Pin for the seating lever of a server blade, 20,000 a year.

Heights are from the lower face of a 1 mm steel plate with a 4.1 mm hole. The floor's underside is at 43.1 mm, and the floor, also 1 mm steel, has a 2.7 mm hole on the same axis, reachable from outside. Below the plate there is 0.9 mm of room.

The lever has 4.1 mm bores at 1.1 to 4.2 mm and 38.3 to 42.9 mm, and turns 90° on the pin at each insertion. Seating the blade takes up to 50 N on the lever's handle, 75 mm from the pin, and the lever's claws bear at their tips, 13 mm out on the other side. This loads the pin sideways with 50 x 75 / 13 + 50 = 340 N, and in the worst case all of it acts at one of the two bores. The pin goes in from below, after the lever is in place, and must come out again for service. Dry indoor air.

The pin has to locate in the plate, reach the floor and be fixed there from outside. It is headed from C10C steel, then drilled, tapped and zinc plated.

The shank is 4 mm across and 43.1 mm long, so its end seats on the floor. An M2.5 thread, 6 mm deep in a 7.5 mm hole, takes a screw through the floor. The head is 6 mm across and only 0.8 mm high, to stay within the 0.9 mm below the plate. A 2 mm hexagon socket in it lets a key hold the pin while the screw is tightened.

The upper end is the weak one, because it is hollow. With 340 N there, 2.5 mm from the floor, the stress is 340 x 2.5 / 5.3 = 160 MPa. The lower end, hollow only for the key, sees 340 x 2.1 / 5.8 = 123 MPa. Both are below the yield point of this steel, about 300 MPa as drawn.

CAD program (FreeCAD, mm):

```python
"""Pivot pin."""

import math

import FreeCAD as App
import Part
from FreeCAD import Vector

HEIGHT = 45
SHEET = 1
FLOOR = HEIGHT - SHEET
FLANGE = 0.9
PIVOT_D = 4

PIN_HEAD_D, PIN_HEAD = 6, 0.8
PIN_TOP = FLOOR - FLANGE
PIN_THREAD, PIN_HOLE, PIN_KEY = 6, 7.5, 2

# a key holds it while its screw is tightened
key_r = PIN_KEY / 2 / math.cos(math.pi / 6)
key_points = [
    Vector(key_r * math.cos(i * math.pi / 3), key_r * math.sin(i * math.pi / 3), -PIN_HEAD)
    for i in range(6)
]
key = Part.Face(Part.makePolygon(key_points + key_points[:1])).extrude(Vector(0, 0, PIN_KEY))

head = Part.makeCylinder(PIN_HEAD_D / 2, PIN_HEAD, Vector(0, 0, -PIN_HEAD))
shaft = Part.makeCylinder(PIVOT_D / 2, PIN_TOP)
thread = Part.makeCylinder(2.5 / 2, PIN_THREAD, Vector(0, 0, PIN_TOP - PIN_THREAD))  # M2.5
hole = Part.makeCylinder(2.05 / 2, PIN_HOLE, Vector(0, 0, PIN_TOP - PIN_HOLE))

pin = head.fuse(shaft).cut(thread).cut(hole).cut(key).removeSplitter()

result = pin
Part.show(result)
```
